- Guards two -52 V, 40 A output studs on the back of a rack shelf, so that a dropped tool can't bridge them.
- Datum: midway between the studs, on the rear panel's outer face; x to the right, y up, z out.
- Studs: M5 at y ±8, ends at z 16. They stand in an insulating block 20 wide and 34 high, whose barriers reach z 18. Two screw heads 5.6 across sit on the panel at x ±14.5.
- Cables with ring lugs up to 13 wide leave to the right.
- The panel offers two M3 nuts at x -26.5, y ±10. A fuse holder begins at x -34.
- Room: y -24 to 60, z up to 35.
- It comes off with a screwdriver for wiring.
- 1,500 needed yearly.

Tools fall from above or get poked in from behind, so those sides are closed, along with the bottom and the left end. The right end stays open for the cables. That leaves one way in for a tool that is pushed sideways, which I accept.

At 1,500 a year it is laser cut from 1.2 mm galvanised sheet and folded. It is 40 high and 22 deep outside. That clears the block by 1.8 above and below, and the barriers by 2.8. It runs from x -20 to 38, so it also covers the lugs' barrels.

One foot, 13 wide, turns out from the closed end and takes both screws in 3.4 holes. It ends 1 mm short of the fuse holder. A hood held at one end would bend when leaned on, so its long sides stop only 0.5 off the panel and land there.

CAD program (OpenSCAD, mm):

```openscad
// Terminal cover.

$fn = 96;

PANEL_T = 1.2;
M3_CLEAR = 3.4;
HOOD = [40, 22];  // [width, depth]
HOOD_ENDS = [-20, 38];  // [closed end, open end]
HOOD_FOOT = 13;
HOOD_SCREWS = 20;
HOOD_HOLES = [for (s = [-1, 1]) [HOOD_ENDS[0] - HOOD_FOOT / 2, s * HOOD_SCREWS / 2]];

w = HOOD[0];
d = HOOD[1];
shut = HOOD_ENDS[0];
mouth = HOOD_ENDS[1];
t = PANEL_T;
eps = 0.01;

// Points of a quarter-circle bend about c, from angle a to angle b
function bend(c, r, a, b) =
    let (n = $fn / 4)
    [for (i = [0 : n]) let (q = a + (b - a) * i / n) c + r * [cos(q), sin(q)]];

// Top panel and its two folded sides
module hood() {
    left = [2 * t - w / 2, d - 2 * t];
    right = [w / 2 - 2 * t, d - 2 * t];

    translate([shut + 2 * t, 0, 0])
        rotate([90, 0, 90])
            linear_extrude(height = mouth - shut - 2 * t)
                polygon(concat(
                    [[-w / 2, 0.5]],
                    bend(left, 2 * t, 180, 90),
                    bend(right, 2 * t, 90, 0),
                    [[w / 2, 0.5], [w / 2 - t, 0.5]],
                    bend(right, t, 0, 90),
                    bend(left, t, 90, 180),
                    [[t - w / 2, 0.5]]
                ));
}

// Closed end and screw foot, running a little way into the top panel
module end() {
    bottom = [shut - t, 2 * t];
    top = [shut + 2 * t, d - 2 * t];

    rotate([90, 0, 0])
        linear_extrude(height = w - 4 * t, center = true)
            polygon(concat(
                [[shut - HOOD_FOOT, 0]],
                bend(bottom, 2 * t, -90, 0),
                bend(top, t, 180, 90),
                [[shut + 3 * t, d - t], [shut + 3 * t, d]],
                bend(top, 2 * t, 90, 180),
                bend(bottom, t, 0, -90),
                [[shut - HOOD_FOOT, t]]
            ));
}

module holes() {
    for (p = HOOD_HOLES)
        translate([p[0], p[1], -eps])
            cylinder(h = t + 2 * eps, d = M3_CLEAR);
}

difference() {
    union() {
        hood();
        end();
    }
    holes();
}
```
